- Pivot pin for three heavily loaded joints in a hand bolt cutter's linkage. 90,000 a year.
- Each joint: an 8 mm link in an 8.4 mm slot, between two cheeks of 4.3 mm. The stack is 17 mm, and all bores are 8 mm.
- Worst load: 13.8 kN on the middle link, at right angles to the pin.
- The links must swing freely however hard the fitter tightens the joint.
- It is closed by an M6 washer (1.6 mm thick, bore 6.4 mm) and a 7 mm high M6 locknut with a nylon insert.
- The head must take a 10 mm spanner.
- Greased, but open to rain and grit.

Free swing under a tight nut settles the shape. The bearing shank is 17.3 mm long, 0.3 mm more than the stack, and the washer seats on its shoulder. The nut clamps washer to shoulder, never the links.

The shank is 7.95 mm across, for 0.05 mm of play. In double shear it sees 6,900/49.6 ≈ 140 MPa. Bending is harder on it: 6,900 N × 4.35 mm/49.3 mm³ ≈ 610 MPa. Case-hardened 16MnCr5 gives a tough core for that and a hard skin against grit.

At this volume it is cold headed, trimmed to a 10 mm hexagon 3.5 mm high, and thread rolled. Shank and shoulder are ground after hardening, and the bolt is blackened.

The shank fills the links' bores, so no thread runs in them, and a short neck separates shoulder and thread. The tip stands one pitch past the nut, through the insert: 17.3 + 1.6 + 7 + 1 = 26.9 mm under the head.

CAD program (FreeCAD, mm):

```python
"""Toggle bolt."""

import FreeCAD as App
import Part
from FreeCAD import Vector
from math import cos, radians, sin

STRAP_HOLE, LINK_HOLE = 11, 8
PIN_PLAY = {STRAP_HOLE: 0.03, LINK_HOLE: 0.05}  # ground shanks, greased, in reamed or honed holes
END_PLAY = 0.3  # by which a link bolt's shank is longer than its stack
LEVER_T = 17
LINK_AF, LINK_HEAD_H = 10, 3.5
M6 = (6, 1)
M8 = (8, 1.25)
SHANK_CHAMFER, NECK_ROOT = 0.2, 0.3
PLAIN_T = 1.6
NUTS = {M6: (10, 5.2, 7), M8: (13, 6.8, 9.2)}  # ISO 7040: across flats, hexagon, height


def shank_profile(hole, grip, thread, take_up=0, rolled=True):
    """(r, z) from under the head: bearing shank, shoulder, neck, and a thread that ends one pitch past the nut. The grip reaches to the washer."""
    d, pitch = thread
    shank, neck = (hole - PIN_PLAY[hole]) / 2, (d - 0.65 * pitch) / 2
    crest = d / 2 if rolled else neck
    length = grip - take_up
    start, tip = -length - pitch, -grip - PLAIN_T - NUTS[thread][2] - pitch
    return [(shank, 0), (shank, SHANK_CHAMFER - length), (shank - SHANK_CHAMFER, -length), (neck + NECK_ROOT, -length),
            (neck, -length - NECK_ROOT), (neck, start), (crest, start), (crest, tip + crest - neck + 0.3), (neck - 0.3, tip), (0, tip)]


def link_head_profile():
    """(r, z) before the hexagon is trimmed."""
    rim = LINK_AF / 2 / cos(radians(30)) + 0.2
    return [(0, LINK_HEAD_H), (LINK_AF / 2 - 0.2, LINK_HEAD_H), (rim, LINK_HEAD_H - 0.6), (rim, 0)]


def bolt(head_profile, flats, hole, grip, thread, take_up=0):
    corner = flats / 2 / cos(radians(30))
    corners = [Vector(corner * cos(radians(a)), corner * sin(radians(a)), -2 * grip) for a in range(0, 360, 60)]
    hexagon = Part.Face(Part.makePolygon(corners + corners[:1])).extrude(Vector(0, 0, 4 * grip))

    points = [Vector(r, 0, z) for r, z in head_profile + shank_profile(hole, grip, thread, take_up)]
    profile = Part.Face(Part.makePolygon(points + points[:1]))
    return profile.revolve(Vector(0, 0, 0), Vector(0, 0, 1), 360).common(hexagon)


stack = LEVER_T

result = bolt(link_head_profile(), LINK_AF, LINK_HOLE, stack + END_PLAY, M6)
Part.show(result)
```
